We need a carrier for the interface board inside the robot's base. Take the ledge in the base's top opening as z = 0, with the opening's axis as centre. The opening is 150 mm across. The ledge round it reaches out to 190 mm and has four M4 threads at x ±80, y ±22.

The board is 108 × 74 mm, with holes at x ±48, y ±31. Its underside lies at z = −36, on four 8 mm standoffs whose 4.2 mm shanks press in flush with the carrier's underside. Connectors above end 4.5 mm short of the ledge, and their leads need the space over the board. The board's own leads leave over both long edges and turn down, so those sides stay open. Nothing may hang below z = −60. The load is only the board and its leads, under the robot's shaking. The air is dry. 500 a year.

The board hangs 36 mm below a ledge and must stay open along both long edges. A hat section does that in one piece: a floor, two legs at the short ends and two flanges on the ledge. I cut it by laser from 1.9 mm 5052, which folds well at the 2.5 mm inside radius.

The floor's underside is 44 mm below the ledge, which suits the 8 mm standoffs. The legs stand at x ±62. With a width of 76 mm their corners lie at a radius of 72.7 mm, so floor and legs pass through the 75 mm radius of the opening. The flanges end at x ±86, and their 3 mm corner radii keep them about 2 mm inside the ledge's rim.

The standoff holes are 7.5 mm from the start of the bends, so folding does not distort them. Four 4.5 mm holes take the M4 screws.

The model, in FreeCAD:

```python
"""Bracket. Here z = 0 is the underside of its floor, 44 mm below the ledge; LEDGE_Z and BRACKET_Z are heights above the base's middle plane."""

import FreeCAD as App
import Part
from FreeCAD import Vector

CLEAR = {3: 3.4, 4: 4.5, 5: 5.5, 6: 6.6}
LEDGE_Z = 90
BRACKET_T, BRACKET_BEND, BRACKET_W, BRACKET_CORNER = 1.9, 2.5, 76, 3
BRACKET_LEG, BRACKET_END, BRACKET_Z = 62, 86, 46
BRACKET_SCREWS = [(x, y) for x in (-80, 80) for y in (-22, 22)]
STANDOFF_D = 4.2
BOARD_HOLES = [(x, y) for x in (-48, 48) for y in (-31, 31)]

t, rise = BRACKET_T, LEDGE_Z - BRACKET_Z

# corners of the section's right half: x, z, radius
half = [
    (BRACKET_LEG, 0, BRACKET_BEND + t),
    (BRACKET_LEG, rise, BRACKET_BEND),
    (BRACKET_END, rise, 0),
    (BRACKET_END, rise + t, 0),
    (BRACKET_LEG - t, rise + t, BRACKET_BEND + t),
    (BRACKET_LEG - t, t, BRACKET_BEND),
]
corners = half + [(-x, z, radius) for x, z, radius in reversed(half)]
points = [Vector(x, -BRACKET_W / 2, z) for x, z, radius in corners]

# each square corner becomes an arc from start to end
bends = []
for i, p in enumerate(points):
    radius = corners[i][2]
    start = p + (points[i - 1] - p).normalize() * radius
    end = p + (points[(i + 1) % len(points)] - p).normalize() * radius
    bends.append((start, end, radius))

edges = []
for i, (start, end, radius) in enumerate(bends):
    edges.append(Part.LineSegment(bends[i - 1][1], start).toShape())
    if radius:
        center = start + end - points[i]
        middle = center + (points[i] - center).normalize() * radius
        edges.append(Part.Arc(start, middle, end).toShape())

section = Part.Face(Part.Wire(edges))
bracket = section.extrude(Vector(0, BRACKET_W, 0))
bracket = bracket.makeFillet(
    BRACKET_CORNER,
    [e for e in bracket.Edges if abs(e.CenterOfMass.x) > BRACKET_END - 1 and e.BoundBox.ZLength > t / 2],
)

holes = [Part.makeCylinder(CLEAR[4] / 2, rise + t + 2, Vector(x, y, -1)) for x, y in BRACKET_SCREWS]
holes += [Part.makeCylinder(STANDOFF_D / 2, rise + t + 2, Vector(x, y, -1)) for x, y in BOARD_HOLES]
bracket = bracket.cut(holes)

result = bracket
Part.show(result)
```
